On top of a servo motor, two M23 receptacles need a sealed carrier that faces them rearward and houses their leads. Take x forward from the connector face, y across from the motor's middle and z up from the pad. The pad is 55 wide, from x = -8 to 21, with an O-ring of 1.5 cord on a track 51.2 by 19.4 centred at x = 9.5. M3 threads wait at x = 16 and x = -4, y = ±11.5. Between the front pair, plugs rise to z = 14. Two lower plugs, from x = 7.4 to 10.6, rise to z = 8. An M3 earth screw with a washer of 6 stands at x = 9.5, y = -11.7; the barrel of its lug, at y = -16.9, rises to z = 7. The receptacles sit at y = ±14.5, z = 22.5; each has a 26.5 square plate, 2.5 thick, M3 x 8 screws on a 21 square and a 17.8 tail, and wired plugs 10 wide must pass its port. The motor's room ends at z = 48 and y = ±40. It is IP65 at about 100 °C; 5,000 a year.

A hollow box open only toward the pad can be die-cast with one core from below. It is A380, milled on the underside and the connector face, where it seals.

It is 38.5 high, with 36 inside for loops of slack lead under the roof. From the pad's 55 it flares to 65, since the two plates alone span 55.5. The 18 ports let the plugs through.

Two M3 x 45 screws run down columns on the front wall. They stand inside the O-ring, so each counterbore is 3.5 deep: a 3 mm head and a 0.5 sealing ring. The rear pair holds a foot 5 high that reaches back 8, outside the O-ring.

The wall behind the connector face is 5.5 thick, but the receptacle threads are drilled 7.1 deep. Ribs of 2.4 behind them keep those holes blind, so no water enters by the screws. They must be drilled with a flat-bottomed drill, which leaves 0.8 of metal: a common 118° point would reach 7.85 deep and leave about 0.1 at the lower inner holes, which a casting's tolerance can use up.

The part in FreeCAD (millimetres):

```python
"""Connector block."""

import math
import FreeCAD as App
import Part
from FreeCAD import Vector

PAD_W = 55
CORE_DRAFT = 2
BLOCK_W, BLOCK_L, BLOCK_H, BLOCK_DRAFT, BLOCK_EDGE = 65, 22.5, 38.5, 1.3, 1.1
BEVEL_X, BEVEL_Y, BEVEL_BLEND, LEDGE_UP, LEDGE = 5.5, 4.5, 2, 19.5, 0.3
FOOT_L, FOOT_H = 8, 5
BLOCK_SCREW_Y, LONG_SCREW_X, FOOT_SCREW_X = 11.5, 16, -4
BOX_W, BOX_FROM, BOX_TO, BOX_ROOF, BOX_R, ROOF_R, BOX_DRAFT, COLUMN_R, COLUMN_BLEND = 48.8, 5.5, 17.6, 2.5, 2.2, 0.6, 1.2, 3.1, 1.5
RIB_W, CORNER_RIB_W, RIB_T, RIB_R, RIB_FROM = 13, 3.4, 2.4, 1, 9.5  # metal behind the threads of the receptacle screws
SEAL_RING_T = 0.5  # the long screws stand inside the O-ring, so each head bears on a sealing ring
PORT_Y, PORT_UP = 14.5, 22.5
PORT_D, PORT_DEEP = 18, 10
PLATE_HOLES = 21
SCREWS = {2.5: (0.45, 2.7, 4.5, 2.5, 2), 3: (0.5, 3.4, 5.5, 3, 2.5), 4: (0.7, 4.5, 7, 4, 3)}
HEAD_SEAT_D = 6
PORT_TAP = 6.3
LONG_SCREWS = [(LONG_SCREW_X, side * BLOCK_SCREW_Y) for side in (-1, 1)]
FOOT_SCREWS = [(FOOT_SCREW_X, side * BLOCK_SCREW_Y) for side in (-1, 1)]
PLATE_SCREWS = [(sx * PLATE_HOLES / 2, sy * PLATE_HOLES / 2) for sx, sy in ((1, 1), (-1, 1), (-1, -1), (1, -1))]


def outline(arcs):
    """A closed wire of arcs (x, y, radius, start angle, end angle) joined by lines; radius 0 is a sharp corner."""
    runs = []
    for x, y, radius, start, end in arcs:
        angles = [math.radians(a) for a in (start, (start + end) / 2, end)]
        runs.append((radius, [Vector(x + radius * math.cos(a), y + radius * math.sin(a), 0) for a in angles]))
    edges = []
    for (radius, points), (_, following) in zip(runs, runs[1:] + runs[:1]):
        if radius:
            edges.append(Part.Arc(*points).toShape())
        edges.append(Part.LineSegment(points[-1], following[0]).toShape())
    return Part.Wire(edges)


def drafted(plan, z, height, draft):
    """A solid from the plan at z, drawn in by the draft over its height; plan(inset) gives the wire."""
    inset = abs(height) * math.tan(math.radians(draft))
    start = plan(0).translated(Vector(0, 0, z))
    end = plan(inset).translated(Vector(0, 0, z + height))
    return Part.makeLoft([start, end], True, True)


def drilled_depth(thread, depth):
    return depth + 1.6 * SCREWS[thread][0]


def tapped_hole(thread, depth, place):
    """A blind thread along +x from the place, with the drilled hole beneath it."""
    along = Vector(1, 0, 0)
    return [
        Part.makeCylinder(thread / 2, depth, place, along),
        Part.makeCylinder((thread - SCREWS[thread][0]) / 2, drilled_depth(thread, depth), place, along),
    ]


def block_plan(inset, bevel_back=0.0):
    """The block from above, with both front corners bevelled; the inset draws in its sides and front."""
    side = BLOCK_W / 2
    turn = math.atan2(BEVEL_X, BEVEL_Y)
    angle = math.degrees(turn)
    corner_x = BLOCK_L - BEVEL_X - bevel_back * BEVEL_X / BEVEL_Y - inset * math.tan((math.pi / 2 - turn) / 2)
    blend_x = BLOCK_L - BEVEL_BLEND
    blend_y = side - BEVEL_Y - bevel_back - BEVEL_BLEND * math.tan(turn / 2)
    blend = BEVEL_BLEND - inset
    return outline([
        (-2, inset - side, 0, 0, 0),
        (corner_x, inset - side, 0, 0, 0),
        (blend_x, -blend_y, blend, -angle, 0),
        (blend_x, blend_y, blend, 0, angle),
        (corner_x, side - inset, 0, 0, 0),
        (-2, side - inset, 0, 0, 0),
    ])


def block_skin():
    """The outside of the block as cast: it flares from the pad's width to room for two connectors."""
    upper = drafted(lambda inset: block_plan(inset, LEDGE), FOOT_H, BLOCK_H - FOOT_H, BLOCK_DRAFT)
    upper = upper.makeChamfer(BLOCK_EDGE, [e for e in upper.Edges if e.CenterOfMass.z > BLOCK_H - 0.01])
    lower = drafted(block_plan, FOOT_H, LEDGE_UP - FOOT_H, BLOCK_DRAFT)
    base = drafted(block_plan, FOOT_H, -FOOT_H, CORE_DRAFT)
    skin = upper.fuse(lower).fuse(base).removeSplitter()
    flares = []
    for side in (-1, 1):
        points = [
            Vector(-BLOCK_L, side * y, z)
            for y, z in ((PAD_W / 2, 0), (BLOCK_W / 2, FOOT_H), (BLOCK_W / 2, 0), (PAD_W / 2, 0))
        ]
        flares.append(Part.Face(Part.makePolygon(points)).extrude(Vector(2 * BLOCK_L, 0, 0)))
    return skin.cut(flares)


def block_foot(length=FOOT_L):
    top = PAD_W / 2
    bottom = top - FOOT_H * math.tan(math.radians(1))
    points = [
        Vector(-length, y, z)
        for y, z in ((-bottom, 0), (bottom, 0), (top, FOOT_H), (-top, FOOT_H), (-bottom, 0))
    ]
    return Part.Face(Part.makePolygon(points)).extrude(Vector(length + BOX_FROM, 0, 0))


def room_plan(inset):
    """The room from above, with the columns of the long screws standing in from its front wall."""
    back, front, side = BOX_FROM + BOX_R, BOX_TO - BOX_R, BOX_W / 2 - BOX_R
    corner, blend = BOX_R - inset, COLUMN_BLEND - inset
    arcs = [(back, -side, corner, 180, 270), (front, -side, corner, 270, 360)]
    for x, y in LONG_SCREWS:
        arcs += [
            (BOX_TO - COLUMN_BLEND, y - COLUMN_R - COLUMN_BLEND, blend, 0, 90),
            (x, y, COLUMN_R + inset, 270, 90),
            (BOX_TO - COLUMN_BLEND, y + COLUMN_R + COLUMN_BLEND, blend, 270, 360),
        ]
    arcs += [(front, side, corner, 0, 90), (back, side, corner, 90, 180)]
    return outline(arcs)


def rib(y, width):
    """A rib on the back wall of the room, growing wider upwards."""
    dx, dy = RIB_T - RIB_R, width / 2 - RIB_R

    def plan(inset):
        radius = RIB_R - inset
        return outline([
            (BOX_FROM - dx, y - dy, radius, 180, 270),
            (BOX_FROM + dx, y - dy, radius, 270, 360),
            (BOX_FROM + dx, y + dy, radius, 0, 90),
            (BOX_FROM - dx, y + dy, radius, 90, 180),
        ])

    return drafted(plan, RIB_FROM, BLOCK_H - RIB_FROM, -BOX_DRAFT)


def block_room():
    """The room for the leads, round the columns of the two long screws; three ribs take the threads of the receptacle screws."""
    roof = BLOCK_H - BOX_ROOF
    room = drafted(room_plan, 0, roof, BOX_DRAFT)
    room = room.makeFillet(ROOF_R, [e for e in room.Edges if e.CenterOfMass.z > roof - 0.01])
    return room.cut([rib(0, RIB_W), rib(-BOX_W / 2, CORNER_RIB_W), rib(BOX_W / 2, CORNER_RIB_W)])


def head_seats():
    """Where the four block screws are sunk: each place is the floor of a counterbore."""
    head = SCREWS[3][3]
    return [(x, y, BLOCK_H - head - SEAL_RING_T) for x, y in LONG_SCREWS] + [(x, y, FOOT_H - head) for x, y in FOOT_SCREWS]


# Its cut edges are broken on the mill and are drawn square
block = block_skin().common(Part.makeBox(2 * BLOCK_L, 2 * BLOCK_W, 2 * BLOCK_H, Vector(0, -BLOCK_W, -BLOCK_H / 2)))
block = block.fuse(block_foot()).removeSplitter()
block = block.cut(block_room())

holes = []
for seat in head_seats():
    place = Vector(*seat)
    holes.append(Part.makeCylinder(HEAD_SEAT_D / 2, SCREWS[3][3] + SEAL_RING_T, place))
    holes.append(Part.makeCylinder(SCREWS[3][1] / 2, BLOCK_H, place, Vector(0, 0, -1)))
for side in (-1, 1):
    port = Vector(0, side * PORT_Y, PORT_UP)
    holes.append(Part.makeCylinder(PORT_D / 2, PORT_DEEP, port, Vector(1, 0, 0)))
    for up, across in PLATE_SCREWS:
        holes += tapped_hole(3, PORT_TAP, port + Vector(0, across, up))
for hole in holes:
    block = block.cut(hole)

result = block.removeSplitter()
Part.show(result)
```
